Eight of these a year close the outer side of a walker's driven wheel and carry torque from the gear inside to the wheel: 7 N m running, 25 N m when braked. Distances run outward along the axle from the gear's output face. That face is a 23 mm boss with an 11 mm bore, 3 mm deep, six M4 screws on an 8.5 mm radius and two 3 mm dowels opposite each other on 9.25 mm. Round the boss, the gear's thin cup flexes 0.2 mm behind the face. The standing axle, 55 mm across, ends 1 mm behind it.

The wheel's drum has a 72.5 mm bore that opens at 2.8 mm. Five steel bushes, ending at 3 mm on a 46 mm radius, take M4 screws and must carry the clamping. A thin cover disc will hide the gear's screws. The wheel is wiped and meets wet floors.

The cap has to centre on gear and drum at once, so the pilot (10.99 mm), the spigot (72.49 mm) and the seat at 3 mm are turned in one chucking. Aluminium 6061-T6 keeps the wheel light, and powder coat protects it outside.

Only a 23 mm boss touches the gear. The rest of the back lies 0.5 mm further out, 0.7 mm from the flexing cup and 1.5 mm from the standing axle. The seat meets the bushes at 3 mm and leaves 0.2 mm to the drum's rim, so the bushes take the clamping.

The gear's screws sit in a 26 mm well with 3.5 mm of metal under their heads. Braking puts 25 / 0.0085 / 6 = 490 N on each, with the dowels as a second path. The dowel holes are reamed in line with the gear's own, then opened to 3.02 mm so the cap can come off. A 46 mm recess, 2.3 mm deep, takes the cover disc. The flange is 102 mm across and 3 mm thick under the outer screws.

The part in FreeCAD (millimetres):

```python
"""Hub cap. Closes the drum, centres the flexspline in it, and takes the gear's output to the rollers.
z runs outward along the axle; the gear's output face lies at z = 69 (OUTPUT_Z), not at 0."""

import math
import FreeCAD as App
import Part
from FreeCAD import Vector

ROLLERS = 5
CARRIER_W = 31
CARRIER_BOLT_R = 46
DRUM_WEB_Z = 35
DRUM_WEB_T = 6
DRUM_WEB_D = 102
CAP_Z = DRUM_WEB_Z + DRUM_WEB_T + CARRIER_W
DRUM_MOUTH = 72.5
CAP_RIM, CAP_HIGH, CAP_CROWN, CAP_FOOT, CAP_DISH, CAP_DISH_DEEP, CAP_SPIGOT = 3, 7, 72, 82, 46, 2.3, 2.5
CAP_WELL = 26
CAP_FLOOR = 3.5
GEAR_W = 6
GEAR_Z = 44.5
GEAR_CUP = 18.5
GEAR_BOSS = 23
GEAR_PILOT = 11
GEAR_OUT_R = 8.5
OUTPUT_Z = GEAR_Z + GEAR_W + GEAR_CUP
GEAR_DOWEL_R = 9.25
GEAR_DOWEL_SLIP = 3.02
CLEAR = {3: 3.4, 4: 4.5, 5: 5.5, 6: 6.6, 8: 9, 10: 11, 12: 13}  # clearance holes


def polar(r, angles):
    return [(r * math.cos(math.radians(a)), r * math.sin(math.radians(a))) for a in angles]


def circle_of(r, count, start=0):
    return polar(r, [start + 360 * k / count for k in range(count)])


def half_section(*points):
    """Half section of a turned piece, in XZ: (radius, z), or (radius, z, chamfer) at a broken edge."""
    corners = [Vector(p[0], 0, p[1]) for p in points]
    outline = []
    for i, p in enumerate(points):
        here = corners[i]
        if len(p) == 3:
            for other in (corners[i - 1], corners[(i + 1) % len(corners)]):
                outline.append(here + (other - here).normalize() * p[2])
        else:
            outline.append(here)
    return Part.Face(Part.makePolygon(outline + [outline[0]]))


pilot, spigot, top, well = (GEAR_PILOT - 0.01) / 2, (DRUM_MOUTH - 0.01) / 2, CAP_Z + CAP_HIGH, OUTPUT_Z + CAP_FLOOR
section = half_section((0, OUTPUT_Z - 2.5), (pilot, OUTPUT_Z - 2.5, 0.5), (pilot, OUTPUT_Z), (GEAR_BOSS / 2, OUTPUT_Z), (GEAR_BOSS / 2, CAP_Z - CAP_SPIGOT), (spigot, CAP_Z - CAP_SPIGOT, 0.3),
                       (spigot, CAP_Z), (DRUM_WEB_D / 2, CAP_Z), (DRUM_WEB_D / 2, CAP_Z + CAP_RIM, 1), (CAP_FOOT / 2, CAP_Z + CAP_RIM), (CAP_CROWN / 2, top), (CAP_DISH / 2, top),
                       (CAP_DISH / 2, top - CAP_DISH_DEEP), (CAP_WELL / 2, top - CAP_DISH_DEEP), (CAP_WELL / 2, well), (0, well))
cap = section.revolve(Vector(0, 0, 0), Vector(0, 0, 1), 360)


def hole(x, y, d):
    return Part.makeCylinder(d / 2, top - OUTPUT_Z + 10, Vector(x, y, OUTPUT_Z - 5))


holes = [hole(x, y, CLEAR[4]) for x, y in circle_of(CARRIER_BOLT_R, ROLLERS) + circle_of(GEAR_OUT_R, 6)]
holes += [hole(x, y, GEAR_DOWEL_SLIP) for x, y in circle_of(GEAR_DOWEL_R, 2, 90)]

result = cap.cut(holes)
Part.show(result)
```
